This part closes one end of a pneumatic cylinder and carries the piston's adjustable stop. Datum: the bore's axis in the body's end face, z up.

- Body: bore 72; two galleries, arcs 5 wide at radius 41.5, from 35° to 58° above horizontal on either side, which must open into the end room. M5 threads 14.5 deep at y ±35, z 39 and y ±17.5, z -44.
- Stay inside the body's outline: 102 wide, 50 down, 47 up. A flat base lies at z 47 and mustn't touch the cap.
- The piston's 62 mm skirt comes 5.6 past the end face.
- An M8 x 25 stop screw meets the piston 0.4 inside the body. Outside, a thin nut locks it on a 22 mm washer over a 7 x 2 O-ring.
- Flat gasket, 2 thick, wants 20% squeeze.

Load: 8 bar inside, or 6.5 kN outward on the screw when it holds both pistons. The plant is washed down; 6,000 a year.

The 6.5 kN on the stop screw governs. At 6,000 a year I die cast the cap in A380 aluminium with walls of about 4.5 mm and draft, machine the seal face and the thread, and paint it.

The M8 thread runs 12.4 mm through a central boss. Eight ribs spread from that boss to the crown, 3 to 4.5 mm wide. They slope outward, so the piston's skirt passes under them. I still estimate about 150 MPa against a yield of 160, and about 180 at single corners, so the stops at both ends should be set alike.

The gasket lies in a seat 1.6 mm deep, which gives its 20%. A recess, 3 mm deep and cored to 11 over most of its length, joins the galleries to the bore. The top ends at z 46.5, half a millimetre under the base. Outside, a 25 mm well takes washer and nut, and the M5 heads sit in pockets 3 mm from the end face.

The O-ring has to seal on the screw's thread, so its seat, 11 mm across and 1.6 deep, is no roomier than the ring: about 87 mm³ round the screw for 89 of rubber. The nut presses the rubber into the thread, and the washer's 8.4 mm bore, with about 22 mm³ free round the screw, takes what is left over.

The part in CadQuery (millimetres):

```python
"""End cap."""

import math
import cadquery as cq


def upright(half):
    return [*half, *[(-x, y, r) for x, y, r in reversed(half)]]


def pairs(*points):
    return [(x, side * y) for x, y in points for side in (-1, 1)]


SQUEEZED = 1.6
SEAL_W = 3
M5_CLEAR = 5.5
AXIS_Z = 50
BODY_TOP = 47
SIDE_Y = 51
BORE = 72
SECTION = upright([(28, -AXIS_Z, 1.5), (30.5, -29.5, 12), (39, -19, 20), (43.5, -11.5, 1.5), (43.5, -7, 1.5), (SIDE_Y, -2, 2), (SIDE_Y, 42, 1.5), (46, 44, 1), (45, BODY_TOP, 1)])
GALLERY_R, GALLERY_W, GALLERY_FROM, GALLERY_TO = 41.5, 5, 35, 58  # air to both ends
CAP_SCREWS = pairs((39, 35), (-44, 17.5))
CAP_FOOT = 9
CAP_SEAT = 3
CAP_APEX = 24
CAP_R = 92
CAP_WALL = 4.5
CAP_BROW = [(3, BODY_TOP + 1), (15, 32.5), (CAP_APEX + 1, 14)]
CREASE_Z, CREASE_R, DOME_Z, STOP_SEAT, STOP_WELL = -7.5, 74, 11, 17, 26
STOP_D = 8
STOP_GLAND = 1.6
CAP_BLEND = 4
CAP_RIBS, CAP_RIB_SIZES = (20, 65, 115, 160), [(7, 3), (87, 5)]  # angles; half length and width at the boss and at the apex
CAP_TOP = BODY_TOP - 0.5  # the caps stay under the mounting face, so that the base bears on the body alone


def tan(degrees):
    return math.tan(math.radians(degrees))


def polar(r, degrees):
    return r * math.cos(math.radians(degrees)), r * math.sin(math.radians(degrees))


def directions(corners):
    """Each corner with the directions of the sides before and after it."""
    for before, (x, y, r), after in zip([corners[-1], *corners], corners, [*corners[1:], corners[0]]):
        p = cq.Vector(x, y)
        yield p, r, (p - cq.Vector(*before[:2])).normalized(), (cq.Vector(*after[:2]) - p).normalized()


def moved_in(corners, inset):
    """The corners of an outline whose sides lie further in."""
    out = []
    for p, r, a, b in directions(corners):
        p = p + cq.Vector(0, 0, 1).cross(a + b) * (inset / (1 + a.dot(b)))
        out.append((p.x, p.y, max(r - math.copysign(1, a.cross(b).z) * inset, 0.5)))
    return out


def outline(work, corners, inset=0):
    """A closed outline with rounded corners, drawn on a workplane."""
    for i, (p, r, a, b) in enumerate(directions(moved_in(corners, inset))):
        half_turn = a.getAngle(b) / 2
        start = p - a * (r * math.tan(half_turn))
        middle = p + (b - a).normalized() * (r / math.cos(half_turn) - r)
        end = p + b * (r * math.tan(half_turn))
        work = work.lineTo(start.x, start.y) if i else work.moveTo(start.x, start.y)
        work = work.threePointArc((middle.x, middle.y), (end.x, end.y))
    return work.close()


def slot(path, width):
    """The outline of a channel along a path."""
    if len(path) == 2:
        (x0, y0), (x1, y1) = path
        middle = ((x0 + x1) / 2, (y0 + y1) / 2, 0)
        angle = math.degrees(math.atan2(y1 - y0, x1 - x0))
        return cq.Workplane("XY", origin=middle).slot2D(math.dist(*path) + width, width, angle).val()
    return cq.Wire.makePolygon([cq.Vector(x, y, 0) for x, y in path]).offset2D(width / 2)[0]


def between(first, second, x0, x1):
    """A solid along x from one outline to another."""
    wires = [wire.moved(cq.Location(cq.Plane.named("YZ", (x, 0, 0)))) for wire, x in ((first, x0), (second, x1))]
    return cq.Workplane(obj=cq.Solid.makeLoft(wires, True))


def hole(d, x0, x1, at=((0, 0),), draft=0):
    """Tools for round holes, d across at x0; a negative draft widens them toward x1."""
    return cq.Workplane("YZ", origin=(x0, 0, 0)).pushPoints(at).circle(d / 2).extrude(x1 - x0, taper=draft)


END_SCREWS = [(y, z) for z, y in CAP_SCREWS]
GALLERY_STARTS = (GALLERY_FROM, 180 - GALLERY_TO)


def gallery(work, start, grow=0):
    """An air gallery in section, widened inward as far as the bore."""
    inner, outer = GALLERY_R - 1.5 * GALLERY_W - grow, GALLERY_R + GALLERY_W / 2 + grow
    end = start + GALLERY_TO - GALLERY_FROM
    middle = (start + end) / 2
    return (
        work.moveTo(*polar(outer, start))
        .threePointArc(polar(outer, middle), polar(outer, end))
        .tangentArcPoint(polar(inner, end), relative=False)
        .threePointArc(polar(inner, middle), polar(inner, start))
        .tangentArcPoint(polar(outer, start), relative=False)
        .close()
    )


def cap_dome(wall):
    """The cap's crown, or the same further in: a sphere with blended cheeks and a sloping brow."""
    r, side, centre = CAP_R - wall, SIDE_Y + 0.2, (CAP_APEX - CAP_R, 0, DOME_Z)
    blend_x = math.sqrt((r - CAP_BLEND) ** 2 - (side - CAP_BLEND) ** 2)
    x, y = blend_x * r / (r - CAP_BLEND), (side - CAP_BLEND) * r / (r - CAP_BLEND)
    dome = (
        cq.Workplane(cq.Plane(centre, (0, 0, 1), (-1, 0, 0)))
        .moveTo(0, -side)
        .lineTo(blend_x, -side)
        .tangentArcPoint((x, -y), relative=False)
        .threePointArc((r, 0), (x, y))
        .tangentArcPoint((blend_x, side), relative=False)
        .lineTo(0, side)
        .close()
        .revolve(180, (0, 0, 0), (0, 1, 0))
    )
    high, middle, low = [(x - wall * 0.85, z - wall * 0.5) for x, z in CAP_BROW]
    brow = (
        cq.Workplane("XZ")
        .moveTo(*high)
        .threePointArc(middle, low)
        .lineTo(CAP_R, low[1])
        .lineTo(CAP_R, CAP_R)
        .lineTo(high[0], CAP_R)
        .close()
        .extrude(CAP_R, both=True)
    )
    return dome.cut(brow)


well, floor = STOP_WELL / 2 + 3.4, STOP_SEAT - CAP_WALL
room = (
    cq.Workplane("YX")
    .polyline([(0, 0), (BORE / 2, 0), (BORE / 2 - 1.3, CAP_APEX), (well + 0.6, CAP_APEX), (well, floor), (8.3, floor), (7.8, CAP_SEAT), (0, CAP_SEAT)])
    .close()
    .revolve(360, (0, 0, 0), (0, 1, 0))
    .intersect(cap_dome(CAP_WALL))
)
rib = between(*[slot([(-half, 0), (half, 0)], width) for half, width in CAP_RIB_SIZES], CAP_SEAT + 1, CAP_APEX)
for angle in CAP_RIBS:  # they let one stop screw hold both pistons, and slope clear of the skirt
    room = room.cut(rib.rotate((0, 0, 0), (1, 0, 0), angle))
for start in GALLERY_STARTS:
    wide, narrow = [gallery(cq.Workplane("XY"), start, grow).val() for grow in (0, -CAP_SEAT * tan(3))]
    room = room.union(between(wide, narrow, 0, CAP_SEAT))
for side in (-1, 1):  # cored cheeks
    for path, width, depth in (([(side * 44.2, 2), (side * 43.4, 14), (side * 44.7, 23)], 6.5, 8), ([(side * 44.6, 22), (side * 43.8, 28), (side * 41.8, 31)], 5, 5.5), ([(side * 32, 22.4), (side * 25, 29.9)], 9.6, 11)):
        room = room.union(between(slot(path, width), slot(path, width - 1.2), 0, depth))

foot = cq.Workplane("XY", origin=(-1, 0, -CAP_R)).box(CAP_FOOT + 1, 2 * SIDE_Y, CAP_R - 20, centered=(False, True, False))
# the creases under the cheeks
creases = outline(
    cq.Workplane("YZ", origin=(CAP_APEX - 2 - CREASE_R, 0, CREASE_Z)),
    [(CREASE_R - 1, 0, 2), (CREASE_R + 12, -22, 1), (CREASE_R + 12, 8, 1)],
).revolve(180, (0, 0, 0), (0, -1, 0))
section = [(y, min(z, CAP_TOP), r) for y, z, r in SECTION]
block = between(
    outline(cq.Workplane("XY"), section).val(),
    outline(cq.Workplane("XY"), section, (CAP_APEX + 1) * tan(1.5)).val(),
    0,
    CAP_APEX + 1,
)

cap = cap_dome(0).union(foot).cut(creases).intersect(block).cut(room)
# the gasket's seat
cap = cap.cut(hole(BORE + 2 * (SEAL_W + 0.6), 0, SQUEEZED))
for start in GALLERY_STARTS:
    cap = cap.cut(gallery(cq.Workplane("YZ"), start, SEAL_W + 0.6).extrude(SQUEEZED))
cap = cap.cut(hole(STOP_WELL - 1, STOP_SEAT, CAP_APEX + 1, draft=-4))
cap = cap.cut(hole(11, STOP_SEAT, STOP_SEAT - STOP_GLAND))  # for the stop screw's O-ring
cap = cap.cut(hole(STOP_D, 0, STOP_SEAT))
cap = cap.cut(hole(11, CAP_SEAT, CAP_APEX, END_SCREWS[:2], -4))
for y, z in END_SCREWS[2:]:
    cap = cap.cut(between(slot([(y, z), (y, z - 10)], 10.5), slot([(y, z), (y, z - 10)], 11.5), CAP_SEAT, CAP_FOOT + 2))
cap = cap.cut(hole(M5_CLEAR, 0, CAP_SEAT, END_SCREWS, -3))

result = cap
```
